- Closes the top of a folded steel channel and holds the mains cord's gland.
- Datum: top end, centreline, front face of the channel.
- Channel: 50 mm wide inside, 1 mm front sheet, inside bends R1. The rear lips' outer face is 45 behind the datum, with 34 between the lips.
- Front screws: two M2.5 at x ±19, 7 down.
- Rear: a flat cover lies on the lips. One M3 screw comes through it at x 0, and two M4 screws at x ±9 into press-in nuts (5.4 hole), all 11 down.
- Gland: M25, on the centreline, 23 behind the front. Its locknut inside is 32 across flats.
- Earth: press-in M4 stud (4.0 hole) in the rear, 24 down, on bare metal.
- Load: 100 N pull on the cord, outwards.
- 20,000 a year, for dry rooms.

The plate needs screws from the front and from behind, so it is a channel itself: an end face with a flange at each side. It is 1.2 mm DC01 steel from a progressive die, powder coated with threads and earth point masked.

The end face is 49.2 mm wide, which leaves 0.4 mm a side in the body. Before the bends it steps in, to 47.6 mm in front to clear the body's rounded corners, and to 33 mm behind to pass between the lips.

The front flange is 12 mm deep. The rear one is 30 mm, to reach past the earth stud. Drawn collars give the M3 thread 2.4 mm of length and the M2.5 threads 2.2 mm, more than the bare sheet could.

The gland hole is 25.4 mm. The locknut, 37 mm over its corners, turns between flanges 41.6 mm apart. Both flanges support the end face against the cord's pull; 100 N is to be tested.

CAD program (CadQuery, mm):

```python
"""Top plate. Its outer face lies at y = 0, and its flanges point to -y."""

import cadquery as cq

DEPTH = 45
SHEET = 1
PLATE = 1.2
END_WIDTH, FRONT_FLANGE, REAR_FLANGE, STUD_FLANGE = 49.2, (47.6, 12), (33, 18), 30  # flanges as (width, depth); the rear one is STUD_FLANGE deep, for its earth stud, and the 18 is not used
FRONT_SCREW_X, FRONT_SCREW_IN = 19, 7
LUG_SCREW_X = 9
LUG_SCREW_IN = 11
CLINCH = {4: (5.4, 7.9), 5: (6.4, 8.7)}  # hole and body of the clinch nuts
STUD = (4, 15)
TOP_STUD_IN = 24
GLAND_HOLE = 25.4
GLAND_DEPTH = 23
COLLAR = {(2.5, PLATE): 1, (3, SHEET): 1.1, (3, PLATE): 1.2}  # height of tapped collars by thread and sheet


def add_collars(body, places, z, direction, thread, sheet):
    """Tapped collars that rise from the sheet's inner face at z, up (1) or down (-1)."""
    plane = cq.Workplane("XY", origin=(0, 0, z)).pushPoints(places)
    collars = plane.circle((thread + sheet) / 2).extrude(direction * COLLAR[thread, sheet])
    holes = plane.circle(thread / 2).extrude(1.2 * sheet, both=True)
    return body.union(collars).cut(holes)


def end_outline(front, rear):
    """The end plate steps in before each bend, to clear the body's corners and lips."""
    first, last = -SHEET - 2.5 * PLATE, 2.5 * PLATE - DEPTH
    half = [(FRONT_FLANGE[0] / 2, front), (FRONT_FLANGE[0] / 2, first), (END_WIDTH / 2, first), (END_WIDTH / 2, last), (REAR_FLANGE[0] / 2, last), (REAR_FLANGE[0] / 2, rear)]
    return half[::-1] + [(-x, z) for x, z in half]


# bent sheet
plate = (
    cq.Workplane("YZ")
    .polyline([
        (-FRONT_FLANGE[1], -SHEET),
        (0, -SHEET),
        (0, -DEPTH),
        (-STUD_FLANGE, -DEPTH),
        (-STUD_FLANGE, PLATE - DEPTH),
        (-PLATE, PLATE - DEPTH),
        (-PLATE, -SHEET - PLATE),
        (-FRONT_FLANGE[1], -SHEET - PLATE),
    ])
    .close()
    .extrude(END_WIDTH / 2, both=True)
)
plate = plate.edges("|X").edges(">>Y[-2]").fillet(PLATE)
plate = plate.edges("|X").edges(">Y").fillet(2 * PLATE)

outline = cq.Workplane("XZ").polyline(end_outline(-SHEET, -DEPTH)).close().extrude(STUD_FLANGE)
plate = plate.intersect(outline)

# rear flange: clinch nuts, earth stud and tapped collar
rear = cq.Workplane("XY", origin=(0, 0, -DEPTH))
plate = plate.cut(
    rear.pushPoints([(side * LUG_SCREW_X, -LUG_SCREW_IN) for side in (-1, 1)])
    .circle(CLINCH[4][0] / 2)
    .extrude(2 * PLATE)
)
plate = add_collars(plate, [(0, -LUG_SCREW_IN)], PLATE - DEPTH, 1, 3, PLATE)
plate = plate.cut(rear.center(0, -TOP_STUD_IN).circle(STUD[0] / 2).extrude(2 * PLATE))

# front flange
plate = add_collars(plate, [(side * FRONT_SCREW_X, -FRONT_SCREW_IN) for side in (-1, 1)], -SHEET - PLATE, -1, 2.5, PLATE)

# cable gland
plate = plate.cut(
    cq.Workplane("XZ", origin=(0, 0, -GLAND_DEPTH)).circle(GLAND_HOLE / 2).extrude(2 * PLATE)
)

result = plate
```
